In a disinfectant tank, a small spring valve lets liquid down into a pool whenever a float lever pushes it up from below. Heights are from the nozzle's rim, with the valve shut: the lever, which tilts by about 7 degrees, meets the moving piece 14 mm below, through a 5 mm nozzle. A rubber washer of 10 mm outside and 3 mm bore, 2 mm thick, is glued to the moving piece and seals on the rim. A spring of 5.7 mm inside diameter presses down from a guide's roof at 17.5 mm, is 14 mm long and gives 0.6 N; above that roof is a 3.1 mm guide bore 6 mm long. Lift must stop at 2 mm. Yearly need: 500.

Everything lies on one axis, so I turn the stem from one bar of 316, which stands constant wetting by disinfectant, and passivate it.

The 3 mm rod runs in the 3.1 mm guide and leaves about 12.6 mm² of the 5 mm nozzle open for liquid. A head of 10 × 1.5 mm backs the rubber washer over its full face and carries the spring. Above it a 5 mm shoulder, 12 mm long, centres the spring with 0.35 mm of play all round. The shoulder also ends the lift: shut, its end is 2 mm below the guide's roof.

The tip is a half ball of 1.5 mm radius, so the tilting lever slides under it without an edge digging in. With 39 mm overall, the upper end stands 1.5 mm out of the guide when shut, so the whole guide bore is always in use. A 0.4 mm chamfer there helps it in.

The model, in FreeCAD:

```python
"""Valve stem. Its z runs up from its tip, which lies 14 mm below the nozzle's rim with the valve shut."""

import FreeCAD as App
import Part
from FreeCAD import Vector

WALL = 3
TANK_FLOOR_Z = 12  # from the tank's lower edge, as are TANK_FLOOR_TOP, PIVOT_Z, SEAT_Z and STEM_TIP_Z
TANK_FLOOR_TOP = TANK_FLOOR_Z + WALL
PIVOT_Z = 3
VALVE_TRAVEL = 2
SEAT_Z = TANK_FLOOR_TOP + 1.5
STEM_D, STEM_SHOULDER_D, STEM_L, VALVE_PAD, VALVE_HEAD_T = 3, 5, 39, (10, 2), 1.5
STEM_TIP_Z = PIVOT_Z - 0.5  # with the valve shut; the 0.5 allows for play in the lever's pivot and for sag of the full pool that carries it
VALVE_SHUT = 14
VALVE_HEAD_Z = SEAT_Z + VALVE_PAD[1] - STEM_TIP_Z  # from the stem's tip
VALVE_SPRING_Z = VALVE_HEAD_Z + VALVE_HEAD_T
VALVE_STOP_Z = VALVE_SPRING_Z + VALVE_SHUT - VALVE_TRAVEL


def rod(d, z0, z1):
    return Part.makeCylinder(d / 2, z1 - z0, Vector(0, 0, z0))


tip = Part.makeSphere(STEM_D / 2, Vector(0, 0, STEM_D / 2), Vector(0, 0, 1), -90, 0, 360)
stem = rod(STEM_D, STEM_D / 2, STEM_L)
stem = stem.makeChamfer(0.4, [e for e in stem.Edges if abs(e.CenterOfMass.z - STEM_L) < 1e-4])
stem = stem.multiFuse([
    tip,
    rod(VALVE_PAD[0], VALVE_HEAD_Z, VALVE_SPRING_Z),
    rod(STEM_SHOULDER_D, VALVE_SPRING_Z, VALVE_STOP_Z),
]).removeSplitter()

result = stem
Part.show(result)
```
